Design the upper half of the case round a drone's flight controller board. Datum: board centre, z = 0 on its top face.

- The tray below is 46.6 x 60.6 mm outside, with 5 mm corners. Its rim is at z = -0.3 mm, so that the board is clamped before the rims meet.
- 2.2 mm tapping screws come up through the board at (±17.5, ±24.5) mm, their tips at z = 5.9 mm.
- Sockets are 4.25 mm high. Ten are 8.25 mm wide, with mouths at y = ±27.2 (x = 0 and ±9.8), at x = -20.2 (y = ±14) and at x = 20.2 (y = 0 and -14). One is 10.75 mm wide, at x = -20.2, y = 0. Each plug has a latch on top that a fingernail must reach.
- A USB plug enters from +x at y = 14. Its body needs an opening 11.5 mm wide and 8.6 mm high, play included, centred at z = 1.3 mm; the tray forms the part below the seam.
- A boot button at (5, 19) is pressed with a pin.
- A barometer at (6, -10), 1 mm high, needs a 7 x 7 x 6 mm foam block held on it.
- 1,000 a year.

Twelve plugs enter from four sides, so the openings decide the shape. Each is a notch open to the seam, which the mould's core can form without slides. The sides lean 4 degrees where the halves of the mould shut on each other, as steeper faces would rub and wear.

The signal notches are 4.75 mm high, half a millimetre over their sockets. Above each, a window about 4 mm wide runs up through the edge of the roof, so that a fingernail reaches the latch.

The lid is ABS, 8 mm high with 1.6 mm walls. That leaves 6.4 mm inside and presses the 6 mm foam to 5.4 mm over the barometer.

Four bosses, 4.6 mm across at the board, clamp it and take the screws. Their pilot holes taper to 1.7 mm and are 6.6 mm deep, 0.7 mm beyond the screw tips. A 2 mm hole lets a pin through to the boot button.

CAD program (CadQuery, mm):

```python
"""Controller lid. z = 0 at the seam.."""

import math
import cadquery as cq

DRAFT, SHUT_OFF = 1, 4                                                     # of moulded walls; of edges along which the mould's halves shut


def polar(r, angle):
    return r * math.cos(math.radians(angle)), r * math.sin(math.radians(angle))


FC_BOARD, FC_HOLES = (42, 56), [(sx * 17.5, sy * 24.5) for sx in (1, -1) for sy in (1, -1)]
FC_CASE = (46.6, 60.6)
FC_CORNER = 4
FC_WALL = 1.6
FC_LID_H = 8
LATCH_W = 4                                                                # window over each plug's latch
USB, USB_OUT, USB_PLUG = (5.5, 7.5, 2.6), 0.75, (11.5, 8.6)                # USB micro-B; its mouth beyond the board's edge; room for the plug's body
FC_USB, BOOT_AT, BOOT_HOLE = (FC_BOARD[0] / 2 + USB_OUT, 14, 0), (5, 19), 2   # a pin reaches the boot button through the lid
TAPPING_PILOT = 1.7
TAPPING_BOSS = 4.6
SOCKET_H = 4.25
SOCKET_PITCH = 1.25
NOTCH_H = SOCKET_H + 0.5
SOCKET_IN = 0.8                                                            # from the board's edge to a socket's mouth
FC_END, FC_SIDE = (size / 2 - SOCKET_IN for size in FC_BOARD[::-1])
FC_PORTS = {"esc 1": (9.8, FC_END, 90, 4), "gimbal": (0, FC_END, 90, 4), "esc 2": (-9.8, FC_END, 90, 4),
            "esc 3": (-9.8, -FC_END, 270, 4), "power": (0, -FC_END, 270, 4), "esc 4": (9.8, -FC_END, 270, 4),
            "buzzer": (-FC_SIDE, 14, 180, 4), "telemetry": (-FC_SIDE, -14, 180, 4), "gps": (-FC_SIDE, 0, 180, 6),
            "light": (FC_SIDE, -14, 0, 4), "receiver": (FC_SIDE, 0, 0, 4)}


def slope(height, angle=DRAFT):
    return height * math.tan(math.radians(angle))


def outline(points, plane):
    """A closed straight-sided sketch."""
    return cq.Workplane(plane).polyline(points).close()


def socket_width(ways):
    return SOCKET_PITCH * (ways - 1) + 4.5


def case_outline(inset=0.0):
    return (
        cq.Sketch()
        .rect(FC_CASE[0] - 2 * inset, FC_CASE[1] - 2 * inset)
        .vertices()
        .fillet(FC_CORNER + 1 - inset)
    )


def usb_notch(mouth, floor, lean=DRAFT):
    """Section of the notch for the USB plug in one shell of the case, inside its wall."""
    w, flare = USB_PLUG[0] / 2, slope(abs(mouth - floor), lean)
    return outline([(-w - flare, mouth), (w + flare, mouth), (w, floor), (-w, floor)],
                   cq.Plane(origin=(FC_BOARD[0] / 2, FC_USB[1], 0), xDir=(0, 1, 0), normal=(1, 0, 0)))


def lid_notches():
    """Sections of the lid's notches, facing out: one for each plug, with a window over its latch, and one for USB. All widen toward the seam."""
    notches = [usb_notch(0, (USB[2] + USB_PLUG[1]) / 2, SHUT_OFF)]
    for x, y, way, ways in FC_PORTS.values():
        w, latch = socket_width(ways) / 2 - 0.2, LATCH_W / 2
        half = [(w + slope(NOTCH_H, SHUT_OFF), 0), (w, NOTCH_H), (latch + slope(FC_LID_H - NOTCH_H, SHUT_OFF), NOTCH_H), (latch, FC_LID_H)]
        plane = cq.Plane(origin=(x, y, 0), xDir=(*polar(1, way + 90), 0), normal=(*polar(1, way), 0))
        notches.append(outline(mirrored(half), plane))
    return notches


def mirrored(half):
    return [*half, *((-y, z) for y, z in half[::-1])]


inside = FC_LID_H - FC_WALL
cavity = (
    cq.Workplane("XY")
    .placeSketch(case_outline(FC_WALL))
    .extrude(inside, taper=DRAFT)
    .faces(">Z")
    .edges()
    .fillet(0.4)
)
boss = cq.Solid.makeCone(TAPPING_BOSS / 2, TAPPING_BOSS / 2 + slope(inside), inside + 0.2)
pilot = cq.Solid.makeCone(TAPPING_PILOT / 2 + slope(inside, 0.6), TAPPING_PILOT / 2, inside + 0.2)

lid = (
    cq.Workplane("XY")
    .placeSketch(case_outline())
    .extrude(FC_LID_H, taper=DRAFT)
    .faces(">Z")
    .edges()
    .fillet(1.5)
    .cut(cavity)
)
for x, y in FC_HOLES:
    lid = lid.union(cq.Workplane(obj=boss.translate(cq.Vector(x, y, 0))))
    lid = lid.cut(cq.Workplane(obj=pilot.translate(cq.Vector(x, y, 0))))
for notch in lid_notches():
    lid = lid.cut(notch.extrude(5))
lid = lid.cut(cq.Workplane("XY").center(*BOOT_AT).circle(BOOT_HOLE / 2).extrude(FC_LID_H + 1))

result = lid
```
